This is the face to which customers bolt their grippers, at the end of a 220 kg robot. It must follow ISO 9409-1-160-6-M10: Ø200 outside, six M10 on a 160 circle, a 10 mm dowel hole on that circle at 0°, and a Ø100 centring recess.

Behind it turns a reducer's output carrier, Ø150, with eight M10 threads on a 124 circle, the first at 22.5°, and a hole for an 8 mm pin at 0° on the same circle. The reducer's fixed case, Ø180, begins 7 mm behind the carrier's face. Keep the tool face within 30 mm of that face.

A setting gauge with a 6 mm prong enters the rim radially at 90°, clockwise from the dowel hole as seen from the tool side, and 10 mm behind the tool face. Peak torque is 1.95 kN m, and the load's 2160 N may act 300 mm out. Oil mist and die spray reach it. Quantity: 300 a year.

Everything here is round and must run true, so I turn it from C45, then drill, tap and ream it, and blacken it against the mist.

The disc is Ø200 and 20 thick. A Ø166 neck behind it has a recess, Ø150 and 4 deep, that centres it on the carrier. The neck ends 3 mm short of the fixed case. The tool face lies 24 from the carrier's face, which keeps the load's lever short.

The carrier screws go in from the tool side, and their heads are sunk 11 deep, so the gripper lies flat over them. Eight M10 screws of class 12.9, at about 43 kN each, hold 8 × 43 × 0.15 × 0.062 = 3.2 kN m by friction, against a peak of 1.95. The pin therefore only sets the angle.

The gripper's threads are 12 deep and blind. The gauge has its reamed seat in the rim.

CAD program (build123d, mm):

```python
"""Tool flange. The tool face is z = 0 and the reducer lies toward +z. Seen from the tool side, +y lies 90 degrees clockwise from +x, but the angles of spots on a "down" plane run anticlockwise."""

import math
from collections import namedtuple
from build123d import *

Facing = namedtuple("Facing", "name at d inner", defaults=(0,))  # a ring
Flat = namedtuple("Flat", "name at length width height", defaults=(3,))  # a rectangular pad
Bore = namedtuple("Bore", "name at d depth below cored", defaults=(0, True))  # below: diameter that is open under its floor
Holes = namedtuple("Holes", "name at spots d depth kind sunk", defaults=("drill", None))  # drill, tap or ream; sunk: counterbore (d, depth)
Flank = namedtuple("Flank", "name at path height")  # a wall that the side of an end mill cuts; at: the floor of that cut; path: the corners of the mill's centre
Keyway = namedtuple("Keyway", "name at length width depth")
Groove = namedtuple("Groove", "name at d width depth")  # for an O-ring, in a face
Underside = namedtuple("Underside", "name at size cutter")  # a square face that looks away from the tool, reached through a bore by a disc cutter
Backface = namedtuple("Backface", "name at d inner cutter")  # a ring behind a flange, reached round its edge by a disc cutter
Step = namedtuple("Step", "d length kind lead", defaults=("", 0))  # of a turned piece; kind: groove, relief (a rounded groove), thread (pitch 2), ground or drilled; lead: depth of a lead-in for a seal
Turned = namedtuple("Turned", "start outside inside", defaults=((),))  # steps along z from start
Round = namedtuple("Round", "u v r")  # in an outline: a boss that the edge runs round, or a hollow if r is negative
Screw = namedtuple("Screw", "pitch head clear sink key")
STOCK = 3  # machining stock on castings
FLANK_R = 10  # of the end mill
LEAD_IN, SEAL_LEAD = 0.6, 20  # a chamfer; the angle of a lead-in that a seal passes
RELIEF_R = 2
REAMING = 0.3
FINE_PITCH = 2
SCREWS = {3: Screw(0.5, 5.5, 3.4, 6.5, 2.5), 4: Screw(0.7, 7, 4.5, 8, 3), 5: Screw(0.8, 8.5, 5.5, 10, 4), 6: Screw(1, 10, 6.6, 11, 5),
          8: Screw(1.25, 13, 9, 15, 6), 10: Screw(1.5, 16, 11, 18, 8), 12: Screw(1.75, 18, 13.5, 20, 10), 16: Screw(2, 24, 17.5, 26, 14)}
PLUG_M, PORT_M = 9.73, 13.16  # Rp 1/8 for the taper plugs of the grease rooms; G 1/4 for the oil ports, which seal on a flat (ISO 1179)
PITCH = {m: s.pitch for m, s in SCREWS.items()} | {PLUG_M: 0.907, PORT_M: 1.337, 14: 1.5, 20: 1.5, 33: FINE_PITCH}  # M14 and M20 are fine, for sockets
DOWELS = {16: 12, 12: 10, 10: 8, 8: 6}  # a joint's screws: its dowel, which is twice as long as thick
WAYS = {"up": ((1, 0, 0), (0, 0, 1)), "down": ((1, 0, 0), (0, 0, -1)), "near": ((1, 0, 0), (0, -1, 0)),
        "far": ((1, 0, 0), (0, 1, 0)), "front": ((0, -1, 0), (-1, 0, 0)), "rear": ((0, 1, 0), (1, 0, 0))}


def on(way, x=0, y=0, z=0):
    """The plane through a point that faces up, down, near (-y), far, front (-x) or rear."""
    return Plane((x, y, z), *WAYS[way])


def level(z):
    return Plane.XY.offset(z)


def polar(r, angle):
    return r * math.cos(math.radians(angle)), r * math.sin(math.radians(angle))


def ring(circle, count, start=None):
    """Spots on a bolt circle; without a start they straddle the axes."""
    return [polar(circle / 2, (180 / count if start is None else start) + 360 * k / count) for k in range(count)]


def clear(name, at, spots, m, depth, sunk=0):
    return Holes(name, at, spots, SCREWS[m].clear, depth, "drill", (SCREWS[m].sink, sunk) if sunk else None)


def tapped(name, at, spots, m, depth):
    return Holes(name, at, spots, m, depth, "tap")


def dowel_hole(name, at, spots, m):
    """Clocks a ring of screws: the dowel stands on the ring's circle, half a step before the first."""
    r, first, second = math.hypot(*spots[0]), *(math.degrees(math.atan2(v, u)) for u, v in spots[:2])
    return Holes(f"dowel of {name}", at, [polar(r, first - (second - first) / 2)], DOWELS[m], DOWELS[m], "ream")


def carrier_dowel(n, at):
    return dowel_hole(f"carrier {n}", at, REDUCERS[n].out_spots, REDUCERS[n].out_m)


def zero_mark(n, at):
    """One reamed seat, for a prong of the setting gauge; its other prong has a seat in the part across the axis, and both go in only at that axis's zero"""
    return Holes(f"zero mark {n}", at, [(0, 0)], 6, 8, "ream")


Reducer = namedtuple("Reducer", "name od body flange front back hub bore bearing case_m case_spots out_m out_spots through")
REDUCERS = {
    1: Reducer("hollow cycloidal reducer 476, 4900 N m, 64:1", 476, 416, 25, 69, 35, 340, 142, 17, 16, ring(450, 12, 0), 16, ring(290, 12), False),
    2: Reducer("cycloidal reducer 396, 7000 N m, 236:1", 396, 345, 30, 62, 68, 280, 54, 14, 12, ring(372, 16), 16, ring(226, 12), True),
    3: Reducer("cycloidal reducer 325, 4900 N m, 219:1", 325, 280, 26, 47, 60, 240, 54, 12, 12, ring(303, 16), 12, ring(212, 18) + ring(154, 6), False),
    4: Reducer("hollow cycloidal reducer 283 on roller bearings, 1400 N m, 6000 N m of tilt, 56:1", 283, 236, 34, 54, 20, 190, 78, 16, 10, ring(262, 16), 12, ring(156, 8), False),
    5: Reducer("sealed cycloidal reducer 204 with input shaft, 1300 N m, 105:1", 204, 172, 18, 68, 7, 136, 31, 7, 8, ring(188, 16), 10, ring(106, 12), True),
    6: Reducer("cycloidal reducer 216, 780 N m, 101:1", 216, 180, 18, 47, 30, 150, 32, 8, 8, ring(198, 16), 10, ring(124, 8), False)}
RECESS = 4  # depth of the recess that centres a carrier
FLANGE_D, FLANGE_T, FLANGE_NECK = 200, 20, (166, 8)  # ISO 9409-1-160-6-M10
FLANGE_CIRCLE, FLANGE_PILOT, FLANGE_DOWEL = 160, (100, 8), 10


def stepped(start, *steps):
    """Steps from (diameter, the z where it ends, kind, lead)."""
    ends = [start, *(s[1] for s in steps)]
    return [Step(s[0], b - a, *s[2:]) for s, a, b in zip(steps, ends, ends[1:])]


TOOL_FLANGE = Turned(0, [Step(FLANGE_D, FLANGE_T), Step(*FLANGE_NECK)], stepped(0, FLANGE_PILOT, (94, FLANGE_T + RECESS), (REDUCERS[6].hub, FLANGE_T + FLANGE_NECK[1])))
TOOL_CUTS = [clear("carrier screws", on("down"), REDUCERS[6].out_spots, REDUCERS[6].out_m, FLANGE_T + RECESS, 11),
             tapped("tool screws", on("down"), ring(FLANGE_CIRCLE, 6, 30), 10, 12),
             Holes("tool dowel", on("down"), [(FLANGE_CIRCLE / 2, 0)], FLANGE_DOWEL, 12, "ream")]
TOOL_DOWEL = carrier_dowel(6, level(FLANGE_T + RECESS))
TOOL_CUTS += [TOOL_DOWEL, zero_mark(6, on("far", 0, FLANGE_D / 2, FLANGE_T / 2))]


def flat_face(edges):
    face = Face(Wire(edges))
    return face if face.normal_at().Z > 0 else Face(face.wrapped.Reversed())


def outline(corners):
    """A face through corners (u, v), or (u, v, radius) where they are rounded; with Rounds among them it runs anticlockwise."""
    runs, turns = [], []
    for a, b in zip(corners, [*corners[1:], corners[0]]):
        ra, rb = (c.r if isinstance(c, Round) else 0 for c in (a, b))
        heading = math.atan2(b[1] - a[1], b[0] - a[0]) + math.asin((ra - rb) / math.dist(a[:2], b[:2]))
        out = Vector(math.sin(heading), -math.cos(heading))
        runs.append((Vector(*a[:2]) + out * ra, Vector(*b[:2]) + out * rb, Vector(-out.Y, out.X)))
    for k, c in enumerate(corners):
        (_, arrive, come), (leave, _, go) = runs[k - 1], runs[k]
        back = c[2] * math.tan(math.radians(come.get_angle(go)) / 2) if len(c) > 2 and not isinstance(c, Round) else 0
        turns.append((arrive - come * back, come, leave + go * back))
    edges = []
    for k, (start, come, end) in enumerate(turns):
        edges.append(Edge.make_line(turns[k - 1][2], start))
        if (end - start).length > 1e-6:
            edges.append(Edge.make_tangent_arc(start, come, end))
    return flat_face(edges)


def wrap(circles, inset=0):
    """A face whose edge runs anticlockwise round circles (u, v, radius), like a belt."""
    return outline([Round(u, v, r - inset) for u, v, r in circles])


def block(u0, u1, v0, v1, r=0):
    return outline([(u, v, r) for u, v in ((u0, v0), (u1, v0), (u1, v1), (u0, v1))])


def pad(length, width, r=0):
    return block(-length / 2, length / 2, -width / 2, width / 2, r)


def oval(gap, d):
    """An upright pad for two holes."""
    return wrap([(0, -gap / 2, d / 2), (0, gap / 2, d / 2)])


def spun(corners, at=Plane.XY):
    """A solid of revolution about a plane's normal, from corners (radius, height)."""
    return at * Solid.revolve(Plane.XZ * outline(corners), 360, Axis.Z)


def tube(at, d, low, high, inner=0):
    return spun([(inner / 2, low), (d / 2, low), (d / 2, high), (inner / 2, high)], at)


def blind(f):
    """A tapped or reamed hole is blind, unless its depth is negative: then it runs through that much metal."""
    return f.kind != "drill" and f.depth > 0


def drill_depth(f):
    return abs(f.depth) + blind(f) * ((1.6 if f.d == PORT_M else 3) * PITCH[f.d] if f.kind == "tap" else 0.51)


def cutter(f):
    """The solids that a machined feature takes away."""
    if isinstance(f, Facing):
        return [tube(f.at, f.d, 0, STOCK + 2, f.inner)]
    if isinstance(f, Flat):
        return [Solid.extrude(f.at * pad(f.length, f.width, 10), f.at.z_dir * (f.height + 2))]
    if isinstance(f, Flank):
        return [Solid.extrude(f.at * wrap([(*a, FLANK_R), (*b, FLANK_R)]), f.at.z_dir * (f.height + 2)) for a, b in zip(f.path, f.path[1:])]
    if isinstance(f, Keyway):
        return [Solid.extrude(f.at.offset(1) * oval(f.length - f.width, f.width), f.at.z_dir * -(f.depth + 1))]
    if isinstance(f, Groove):
        return [tube(f.at, f.d + f.width, -f.depth, 0.01, f.d - f.width)]
    if isinstance(f, Underside):
        return [Solid.extrude(f.at * pad(f.size, f.size, f.cutter / 2), f.at.z_dir * -(STOCK + 2))]
    if isinstance(f, Backface):
        return [tube(f.at, f.d, -STOCK - 2, 0, f.inner)]
    if isinstance(f, Bore):
        r, low = f.d / 2, -f.depth - (f.below > f.d)
        return [spun([(0, low), (r, low), (r, -LEAD_IN), (r + LEAD_IN, 0), (r + LEAD_IN, 0.01), (r, 0.01), (r, STOCK + 2), (0, STOCK + 2)], f.at)]
    r, depth = f.d / 2, drill_depth(f)
    if blind(f):
        core = r - (PITCH[f.d] if f.kind == "tap" else REAMING) / 2
        section = [(0, -depth), (core, -depth), (core, -f.depth), (r, -f.depth)]
    else:
        section = [(0, -depth - 1), (r, -depth - 1)]
    if f.sunk:
        section += [(r, -f.sunk[1]), (f.sunk[0] / 2, -f.sunk[1])]
    hole = spun([*section, (section[-1][0], STOCK), (0, STOCK)])
    return [hole.moved(f.at.location * Pos(u, v)) for u, v in f.spots]


def machine(features):
    """Cuts the features from the part that is being built."""
    for f in features:
        add(cutter(f), mode=Mode.SUBTRACT, clean=False)


def sunken(s):
    return s.kind in ("groove", "relief")


def chamfers(steps, k, inside):
    """The depths of those at the two edges of step k; an edge that stands out gets one."""
    s, sizes = steps[k], []
    for other in (steps[k - 1] if k else None, steps[k + 1] if k + 1 < len(steps) else None):
        rise = (other.d - s.d if inside else s.d - other.d) / 2 if other else 9
        size = s.lead or (1.5 if s.kind == "thread" else LEAD_IN)
        sizes.append(0 if rise < (1 if s.lead else 1.1) or s.kind == "drilled" or other and sunken(other) else size if rise - size > 0.45 else rise)
    return sizes


def run_of(s):
    """The length of a step's chamfers for each mm of their depth."""
    return 1 / math.tan(math.radians(SEAL_LEAD)) if s.lead else 1


def contour(steps, start, inside=False):
    """(radius, z) along the steps of a turned piece."""
    points, z, way = [], start, -1 if inside else 1
    for k, s in enumerate(steps):
        r, (low, high) = s.d / 2, chamfers(steps, k, inside)
        points += [(r, z, RELIEF_R), (r, z + s.length, RELIEF_R)] if s.kind == "relief" else [(r - way * low, z), (r, z + low * run_of(s)), (r, z + s.length - high * run_of(s)), (r - way * high, z + s.length)]
        z += s.length
    return [p for k, p in enumerate(points) if not k or math.dist(p[:2], points[k - 1][:2]) > 1e-6]


t = TOOL_FLANGE
cuts = TOOL_CUTS

outside = contour(t.outside, t.start)
inside = contour(t.inside, t.start, True) if t.inside else [(0, t.start), (0, outside[-1][1])]
with BuildPart() as piece:
    revolve(Plane.XZ * outline(outside + inside[::-1]), Axis.Z)
    machine(cuts)

result = piece.part
```
